A moving saddle has to show its position to fixed slot sensors, and this part, one for each of 1,200 axes a year, is what interrupts their light. With x from the saddle's middle, y from the axis's centre plane and z from the bed, it fastens to the side face of the saddle's wing, at y 43 and flat from z 52.5 to 62 above an edge rounded by 0.5, with two M3 threads at x ±24, z 57, and passes through forks with a 5 mm slot centred on y 40.5, open from z 31.5 to 40.5. Past a limit's switching point the saddle can travel up to 28 mm more before it is stopped solid, and the beam must stay blocked all that way; tooling may lie across the saddle at z 62.

The slot's middle lies 2.5 mm inboard of the face that the flag is screwed to. With 2 mm sheet the plate's own middle is 1 mm outside that face, so the vane steps in by 3.5 mm. Two gentle 18° bends do this below the flat of the wing's side face: the upper one starts at z 52.1, beside the rounded edge. In the fork 1.5 mm remains on each side.

The vane is 40 mm long. After 28 mm of travel past the switching point 12 mm of it still covers the beam, so a limit cannot switch back before the stop. It reaches down to z 33, 1.5 mm above the fork's root.

The head is 56 x 8 mm with two holes 48 mm apart, and ends at z 61, under any tooling. In mild steel the flag is stiff: 10 N at its lower edge moves it about 0.01 mm. It is cut by laser, joggled on the brake and zinc plated.

The model, in CadQuery:

```python
"""Sensor flag. x from the saddle's middle, z from the bed; y from the saddle's side face, which is 43 from the axis's centre plane."""

import math
import cadquery as cq

CLEAR = {2.5: 2.7, 3: 3.4, 4: 4.5}
BASE_W = 65
SADDLE_W = 86
FLAG_PITCH = 48
FLAG_Z = 57
PLATE_R = 2
DUCT_W = 16
SENSOR_Y = (BASE_W + DUCT_W) / 2
VANE_W = 40
FLAG_T, FLAG_L, FLAG_TOP, FLAG_HEAD_H = 2, 56, 61, 8
VANE_Z, JOGGLE_Z, JOGGLE_ANGLE, JOGGLE_R = 33, 51.5, 18, 3
JOGGLE = SADDLE_W / 2 + FLAG_T / 2 - SENSOR_Y


def flag_head():
    holes = (
        cq.Workplane("XZ")
        .pushPoints([(-FLAG_PITCH / 2, FLAG_Z), (FLAG_PITCH / 2, FLAG_Z)])
        .circle(CLEAR[3] / 2)
        .extrude(-FLAG_T)
    )
    return (
        cq.Workplane("XZ")
        .center(0, FLAG_TOP - FLAG_HEAD_H / 2)
        .rect(FLAG_L, FLAG_HEAD_H)
        .extrude(-FLAG_T)
        .edges("|Y")
        .fillet(PLATE_R)
        .cut(holes)
    )


turn = math.radians(JOGGLE_ANGLE)
miter = FLAG_T / 2 * math.tan(turn / 2)
low_z = JOGGLE_Z - JOGGLE / math.tan(turn)

# the vane steps in to the sensors' slots
front = [(FLAG_T, JOGGLE_Z - miter), (FLAG_T - JOGGLE, low_z - miter)]
back = [(-JOGGLE, low_z + miter), (0, JOGGLE_Z + miter)]
vane = (
    cq.Workplane("YZ")
    .polyline(
        [(FLAG_T, FLAG_TOP), *front, (FLAG_T - JOGGLE, VANE_Z), (-JOGGLE, VANE_Z), *back, (0, FLAG_TOP)]
    )
    .close()
    .extrude(VANE_W / 2, both=True)
)

# each bend has JOGGLE_R inside and a sheet's thickness more outside
for (y, z), radius in zip(front + back, (JOGGLE_R + FLAG_T, JOGGLE_R, JOGGLE_R + FLAG_T, JOGGLE_R)):
    vane = vane.edges(cq.selectors.NearestToPointSelector((0, y, z))).fillet(radius)

result = vane.union(flag_head())
```
